In a hub motor the magnets turn round a fixed stator. This part carries them and lines up the wheel. Lengths are from the stator's middle.

- Magnet ring: 50.54 mm outside, 47.8 inside, 14 long. It must sit centred on the stator, which is 47 mm across and 14 long.
- The magnets' flux must close through this part.
- Two aluminium end caps have bores of 55.0 mm, with shoulders at ±8.05 mm. One stays on this part for good; the other comes off for repair.
- Between them, the wheel's 3 mm web has the same bore and must slide off.
- 8,000 rpm; 0.35 N·m peak.
- Damp air. 4,000 a year.

The flux decides the material: mild steel, turned from tube and zinc plated against damp. The wall is (55 − 50.6) / 2 = 2.2 mm, enough for an estimated 1.4 to 1.6 T.

The sleeve is 16 mm long and fits between the caps' shoulders. Its outside has two sizes. The end for the permanent cap is 55.03 mm, a press fit; the rest is 54.99 mm, so web and second cap slide on and are still centred. Both are sizes after plating: zinc of 0.005 mm on each side adds 0.01 mm, which is all the play of the sliding end, so the sleeve is turned smaller by what the zinc adds, to 55.02 and 54.98 mm.

The press fit alone doesn't hold well enough. All torque passes through it to the wheel, since the rest slides. Per degree, an aluminium bore of 55 mm outgrows the steel by 0.00064 mm, so the 0.03 mm of grip is gone after 47 degrees of warming, at about 67 °C, and the wheel could lose both drive and brake. The permanent cap is therefore pressed on with retaining compound, rated for 150 °C, and with its activator, as zinc and aluminium cure it poorly. The compound covers π × 55 × 5.5 = 950 mm², and peak torque loads it with only 0.35 / 0.0275 = 13 N, about 0.01 N/mm², where such compounds hold several. What is squeezed out is wiped off before it cures, so that web and second cap still slide. The model has the sizes after plating; its comments give the turned sizes and the compound.

Inside, a 1 mm lip at +7 mm stops the magnet ring, which puts its 14 mm exactly over the stator. The lip's bore of 48.6 mm stays outside the magnets' inner face. The magnets are bonded in: at peak torque the bond carries only 0.35 / 0.025 = 14 N. Bevels inside and out at the loose end help magnets, web and second cap to start.

The model, in build123d:

```python
"""Magnet sleeve."""

from build123d import *

ADD = Mode.ADD
LEAD_IN = 0.4
WEB_HALF = 1.5
SLEEVE_D = 55
SLEEVE_BORE = 50.6
SLEEVE_HALF = 8
STATOR_HALF = 7


def winding(points):
    return 1 if sum(a[0] * b[1] - b[0] * a[1] for a, b in zip(points, [*points[1:], points[0]])) > 0 else -1


def outline(points, plane=Plane.XY):
    """A polygon; a third number rounds that corner."""
    with BuildSketch(plane) as sketch:
        Polygon(*[p[:2] for p in points[::winding(points)]], align=None)
        for p in points:
            if len(p) > 2:
                fillet(sketch.vertices().sort_by_distance((p[0], p[1], 0))[0], p[2])
    return sketch.sketch


def turned(profile, mode=ADD):
    """A body of revolution about z from (radius, z) corners."""
    revolve(outline(profile, Plane.XZ), Axis.Z, mode=mode)


# Sizes after zinc plating of 0.005 on each side: the outside is turned to 54.98 and 55.02
SLEEVE_SLIP, SLEEVE_PRESS = SLEEVE_D / 2 - 0.005, SLEEVE_D / 2 + 0.015  # it is pressed into one cap with retaining compound and activator, and centres the rim and the other cap
SLEEVE_OUTSIDE = [(SLEEVE_SLIP - LEAD_IN, -SLEEVE_HALF), (SLEEVE_SLIP, LEAD_IN - SLEEVE_HALF), (SLEEVE_SLIP, WEB_HALF + 0.5), (SLEEVE_PRESS, WEB_HALF + 1), (SLEEVE_PRESS, SLEEVE_HALF)]
SLEEVE_INSIDE = [(SLEEVE_BORE / 2 + LEAD_IN, -SLEEVE_HALF), (SLEEVE_BORE / 2, LEAD_IN - SLEEVE_HALF), (SLEEVE_BORE / 2, STATOR_HALF), (SLEEVE_BORE / 2 - 1, STATOR_HALF), (SLEEVE_BORE / 2 - 1, SLEEVE_HALF)]

with BuildPart() as part:
    turned(SLEEVE_OUTSIDE + SLEEVE_INSIDE[::-1])

result = part.part
```
